- Deck for the sensor electronics in the bow section of an underwater vehicle; 20 a year, dry.
- Datum: aft end of two 12 mm square rails, 384 mm long, centred at y = ±66. The tray lies on them. M4 threads at x = 28, 100, 200, 312 and 356.
- Five units stand 10 mm above the rails' top faces, on four M3 posts each. Centre (x, y) and post spacing (along x across):
  - sonar processor (67, 0), 82 x 76
  - backup battery (144, 0), 40 x 84
  - radio (205, 26), 54 x 40
  - attitude unit (205, -28), 42 x 34
  - sensor board (317, 0), 104 x 96
- A second battery hangs below on the backup battery's posts.
- A cable with a rubber grommet comes up at (249, 0); the grommet needs a 20 mm hole.
- An aerial bracket is screwed down at (312, -66) with M4.
- Frames stand at both rail ends. Room across: 150 mm.

About 0.7 kg of electronics on two rails asks little strength, so flat sheet will do: 5052, laser-cut and anodised, with every hole made in the same cut.

I choose 3 mm. It is stiff across the 120 mm between the rails, and thick enough for self-clinching posts, which press into plain 4.2 mm holes. That matters here because the second battery lies flat against the underside and is screwed into the same posts, so no nut could stand there.

The plate is 370 mm long and stops 7 mm short of each rail end, clear of the frames. Its 146 mm width covers both rails with 1 mm to spare. The corners have a 4 mm radius, so they don't cut cables or fingers.

Nine 4.5 mm holes meet the rails' threads; four of those screws can also hold cable posts, and one holds the aerial bracket. The grommet's hole falls between the radio and the sensor board, so the cable comes up without passing under a unit.

The model, in build123d:

```python
"""Forward tray."""

from collections import namedtuple
from build123d import *

X_TAIL = 480
X_AFT_RING = 910
X_FORE_RING = 1700
SPIGOT = 35
WEB = 10
RELEASE_PLUG = "JST XA 2"
RAIL = 12
RAIL_GAP = 1
FRAME_T = 5
TRAY_T = 3
TRAY_INSET = 7
STANDOFF_D = 4.2
TRAY_RAIL = (66, -30)
X_AFT_RAIL = X_TAIL + SPIGOT + FRAME_T
X_FORE_RAIL = X_FORE_RING + WEB / 2
TRAY_RAIL_L = X_AFT_RING - WEB / 2 - RAIL_GAP - X_AFT_RAIL
BOARD_T = 1.6
TRAY_SCREWS, POST_SCREWS = (28, 356), (100, 200)  # along a rail
BAY_SCREWS = (56, 184, 312)
HOLE_INSET = 4
PC104, PC104_HOLES = (95.89, 90.17), [(5.08, 5.08), (5.08, 85.09), (90.81, 8.89), (90.81, 82.55)]  # PC/104 board, and its holes from one corner
ANGLE_SCREW = (BAY_SCREWS[-1], -TRAY_RAIL[0])
X_LEAD_HOLE, LEAD_HOLE_D = 1954, 20  # the Doppler log's lead comes up through the tray
Unit = namedtuple("Unit", "x y length width height sockets")  # sockets: name: (plug, x, y)
UNITS = {  # on standoffs
    "Motor driver": Unit(580, 32, 76, 48, 18, {"phases": ("MR30", -22, 8), "hall": ("JST GH 5", -22, -10), "control": ("JST GH 4", 4, -12), "supply": ("XT30", 22, 8)}),
    "Tail controller": Unit(584, -27, 100, 60, BOARD_T, {"J1": ("JST VH 4", 42, -11), "J2": ("JST XH 4", 38, 14), "J3": ("JST VH 3", -42, 11), "J4": ("JST VH 3", -42, -11),
                                                         "J5": ("JST XH 2", -4, 23)}),
    "Control computer": Unit(698, 0, *PC104, 10, {}),
    "Power board": Unit(826, 0, 136, 104, BOARD_T, {"J1": ("XT30", 56, 38), "J2": ("XT30", 43, 38), "J3": ("XT30", 30, 38), "J4": ("XT30", 17, 38), "J5": ("XT30", 60, 4), "J6": ("XT30", -52, 38),
                                                    "J7": ("JST VH 4", -52, -38), "J8": ("JST XH 4", -52, -20), "J9": ("JST XH 4", 58, -14), "J10": ("JST XH 4", -52, -4), "J11": ("JST XH 2", 58, -32),
                                                    "J12": ("JST PH 4", 43, -17), "J13": ("JST PH 2", 41, -34)}),
    "Sonar processor": Unit(1772, 0, 90, 84, 26, {"port": ("JST XH 2", -26, 24), "starboard": ("JST XH 2", -26, -24), "data": ("JST GH 4", 10, -24), "supply": ("JST XH 3", 26, 24),
                                                  "radio": ("JST GH 4", 26, -6)}),
    "Backup battery": Unit(1849, 0, 48, 92, 24, {"out": ("JST XH 3", 0, 14)}),
    "Radio unit": Unit(1910, 26, 62, 48, 14, {"aerial": ("SMA", -10, 0), "data": ("JST GH 4", 14, 0), "network": ("JST GH 4", 2, -14)}),
    "Attitude unit": Unit(1910, -28, 50, 42, 16, {"data": ("JST GH 4", 6, 0)}),
    "Sensor board": Unit(2022, 0, 112, 104, BOARD_T, {"J1": ("JST XH 4", -46, -36), "J2": ("JST XH 3", -46, 36), "J3": ("JST XH 3", -46, 20), "J4": ("JST XH 4", -46, 2), "J5": ("JST XH 4", -46, -17),
                                                      "J6": ("JST XH 4", 16, -22), "J7": ("JST XH 4", 16, 0), "J8": ("JST XH 2", 16, 22),
                                                      "J9": ("JST XH 4", 36, 30), "J10": ("JST XH 4", 36, 8), "J11": (RELEASE_PLUG, 44, -14),
                                                      "J12": ("JST XA 2", -6, -43), "J13": ("JST PH 4", 49, 16)}),
}
CLEARANCE = {3: 3.4, 4: 4.5, 5: 5.5, 6: 6.6}  # ISO 273
SIDES = (1, -1)


def corners(unit):
    """Its four mounting holes."""
    if (unit.length, unit.width) == PC104:
        return [Pos(x - unit.length / 2, unit.width / 2 - y) for x, y in PC104_HOLES]
    return [Pos(a * (unit.length / 2 - HOLE_INSET), b * (unit.width / 2 - HOLE_INSET)) for a in SIDES for b in SIDES]


def tray(rail_length, rail_y, screws, *holes):
    with BuildPart() as plate:
        with BuildSketch():
            with Locations((rail_length / 2, 0)):
                RectangleRounded(rail_length - 2 * TRAY_INSET, 2 * rail_y + RAIL + 2, 4)
            with Locations(*[(x, s * rail_y) for x in screws for s in SIDES]):
                Circle(CLEARANCE[4] / 2, mode=Mode.SUBTRACT)
            for places, d in holes:
                with Locations(*places):
                    Circle(d / 2, mode=Mode.SUBTRACT)
        extrude(amount=TRAY_T)
    return plate.part


def standoff_places(x_rail):
    return [Pos(u.x - x_rail, u.y) * c for u in UNITS.values() if 0 < u.x - x_rail < TRAY_RAIL_L for c in corners(u)]


result = tray(TRAY_RAIL_L, TRAY_RAIL[0], TRAY_SCREWS + POST_SCREWS, (standoff_places(X_FORE_RAIL), STANDOFF_D), ([(X_LEAD_HOLE - X_FORE_RAIL, 0)], LEAD_HOLE_D), ([ANGLE_SCREW], CLEARANCE[4]))
```
